The front cover of a car radio's detachable display is what the driver sees and grips; 100,000 covers are needed a year. The display measures 160 x 42 mm, to match the key panel behind it. With the cover's face as z = 0, a display board 1 mm thick has its front at z -6.3, and the plate that closes the back, 156.6 x 38.6 mm, lies from z -7.7 to -9. Four 2 mm tapping screws come from behind at x ±57, y ±12 through plate and board. Round each screw the plate has a boss, 4.6 mm across, that reaches forward to the board's back at z -7.3. A clear window shows 100 x 22 mm in the middle; its flange, 103 x 25 mm, lies behind the cover from z -1.5. At x -64 a push key needs an opening with bowed sides, 11.5 mm across. The cover is pulled off and pushed on by hand, and sits in sun and air of up to 70 °C.

The cover is handled daily and must not warp in the heat, so I choose PC-ABS, which is tougher and softens later than plain ABS. It is injection-moulded as an open box 9 mm deep with 1 degree of draft.

The wall is 1.5 mm everywhere but in the grooves round the bosses. The outer edge is rounded by 5.5 mm for the hand, and the inner edge by 4 mm, so the wall keeps its thickness round the bend and the visible face does not sink there.

Four bosses, 4.6 mm across, hang from the face down to z -6.3. They carry the board at the right height, and the screws that hold the back plate clamp it there, so the board needs no fixing of its own. Their 1.6 mm pilot holes are 5 mm deep and leave 1.3 mm of face in front. The bosses' walls are (4.6 - 1.6) / 2 = 1.5 mm, as thick as the face, where about 0.9 mm (60%) is the rule, so behind a plain face they could leave four sink marks. Bosses to the rule would be 1.6 + 2 x 0.9 = 3.4 mm across, which is slim for a 2 mm tapping screw. So I keep them stout, and the inside of the face has a groove 1 mm wide and 0.5 mm deep round each boss. It leaves 1.5 - 0.5 = 1 mm of face there, and less plastic to shrink at the boss's root. The mould gives the front a fine texture to hide what is left; the sides stay smooth, as 1 degree of draft is little for a texture. The openings for window and key go straight through the face, so the mould needs no slides.

The model, in CadQuery:

```python
"""Display shell."""

from math import cos, radians, sin, tan

import cadquery as cq

SIDES = (-1, 1)


def polar(r, angle):
    return (r * cos(radians(angle)), r * sin(radians(angle)))


DRAFT = 1
PILOT = 1.6
BOSS_D = 4.6
GROOVE_W, GROOVE_H = 1, 0.5  # round the root of each boss
PANEL_H = 42
PANEL_W = 160
SHELL_D = 9
WALL = 1.5
DISPLAY_R = 5.5
KEY = 11
KEY_GAP = 0.25
SCREEN, OPEN_KEY_X = (100, 22, 2), -64
BOARD_Z = -6.3
DISPLAY_SCREWS = [(s * 57, k * 12) for s in SIDES for k in SIDES]


def cushion(size, height):
    """The keys' outline: a square with bowed sides and round corners."""
    outline = cq.Workplane("XY").moveTo(*polar(0.59 * size, -45))
    for a in range(0, 360, 90):
        outline = outline.threePointArc(polar(size / 2, a), polar(0.59 * size, a + 45))
    return outline.close().extrude(height).edges("|Z").fillet(0.27 * size)


def posts(d, points, z, height, draft=DRAFT):
    """Round bosses that stand on the level z."""
    length = abs(height)
    post = cq.Solid.makeCone(
        d / 2,
        d / 2 - length * tan(radians(draft)),
        length,
        cq.Vector(0, 0, 0),
        cq.Vector(0, 0, height / length),
    )
    return (
        cq.Workplane("XY", origin=(0, 0, z))
        .pushPoints(points)
        .eachpoint(post, useLocalCoordinates=True)
    )


def display_outline(inset=0):
    return (
        cq.Sketch()
        .rect(PANEL_W - 2 * inset, PANEL_H - 2 * inset)
        .vertices()
        .fillet(6 - inset)
    )


def dome(plan, radius, inset):
    """A cover's solid form, with its face on z = 0 and its edge rounded, less inset all round."""
    return (
        cq.Workplane("XY", origin=(0, 0, -SHELL_D))
        .placeSketch(plan(inset))
        .extrude(SHELL_D - inset, taper=DRAFT)
        .faces(">Z")
        .edges()
        .fillet(radius - inset)
    )


cover = dome(display_outline, DISPLAY_R, 0).cut(dome(display_outline, DISPLAY_R, WALL))

screen = (
    cq.Workplane("XY")
    .rect(SCREEN[0], SCREEN[1])
    .extrude(-WALL)
    .edges("|Z")
    .fillet(SCREEN[2])
)
open_key = cushion(KEY + 2 * KEY_GAP, -WALL).translate((OPEN_KEY_X, 0, 0))
cover = cover.cut(screen).cut(open_key)

# Grooves in the inside of the face against sink marks; a fine texture on the front hides what is left
cover = cover.cut(posts(BOSS_D + 2 * GROOVE_W, DISPLAY_SCREWS, -WALL, GROOVE_H))

# Bosses for tapping screws that hang from the floors of the grooves
root = GROOVE_H - WALL
cover = cover.union(posts(BOSS_D, DISPLAY_SCREWS, root, BOARD_Z - root))
cover = cover.cut(posts(PILOT, DISPLAY_SCREWS, BOARD_Z, 5, 0.6 * DRAFT))

result = cover
```
